- Sits on a spindle shaft between the inner rings of two bearings, 35 x 55 x 10 mm, and sets them 12 mm apart.
- Datum: rear face of the front bearing.
- Shaft seat: 35.006 mm. Inner rings are 41.7 mm outside; their fixed seals begin at 42 mm diameter, 0.2 mm in from the bearing faces.
- Round it stands a fixed outer spacer: bore 42.5 mm at the front, 48 mm behind. The step between them faces rearward at 5.92 mm.
- At a tool change, with the shaft stopped, up to 5.1 kN pushes the shaft forward. After 0.08 mm this part must meet that step and take the force off the balls.
- In work it turns at 25,000 rpm and must touch nothing fixed.
- 300 a year.

This is a distance piece and a stop in one. The front 6 mm is 41 mm in diameter and passes the outer spacer's lip with 0.75 mm to spare. Behind it a 47 mm collar faces the lip from 6.00 mm, which leaves the 0.08 mm gap.

The faces overlap between about 42.9 and 46.6 mm diameter, or 260 mm². So 5.1 kN makes only 20 MPa.

A collar of 47 mm up to the rear end would turn only 0.2 mm from the next bearing's seal. A 3 mm chamfer brings it down to 41 mm there.

The bore is 35.016 mm, a sliding fit on the seat. The part is turned from 100Cr6, hardened, and its end faces are ground parallel, since any tilt would cock the bearings. The final length and gap are ground to suit the measured bearings.

The part in CadQuery (millimetres):

```python
"""Inner spacer."""

import cadquery as cq

EDGE = 0.4  # chamfer on turned edges
FLOAT = 0.01  # play of ground sleeves
K5 = 0.006  # interference of bearing seats

FRONT_BEARING_Z = 28
SHOULDER_Z = 60
FRONT_BEARING_BORE = 35
FRONT_BEARING_WIDTH = 10
COLLAR_D = 41
FRONT_SEAT = FRONT_BEARING_BORE + K5
SPACER_L = SHOULDER_Z - FRONT_BEARING_Z - 2 * FRONT_BEARING_WIDTH
LANDING_Z = SPACER_L / 2

collar_r = COLLAR_D / 2
landing_r = 47 / 2
bore_r = (FRONT_SEAT + FLOAT) / 2

# Half section of the turned piece
result = (
    cq.Workplane("XZ")
    .polyline(
        [
            (collar_r - EDGE, 0),
            (collar_r, EDGE),
            (collar_r, LANDING_Z),
            (landing_r - 0.2, LANDING_Z),
            (landing_r, LANDING_Z + 0.2),
            (landing_r, SPACER_L - 3),
            (landing_r - 3, SPACER_L),
            (bore_r + EDGE, SPACER_L),
            (bore_r, SPACER_L - EDGE),
            (bore_r, EDGE),
            (bore_r + EDGE, 0),
        ]
    )
    .close()
    .revolve(360, (0, 0, 0), (0, 1, 0))
)
```
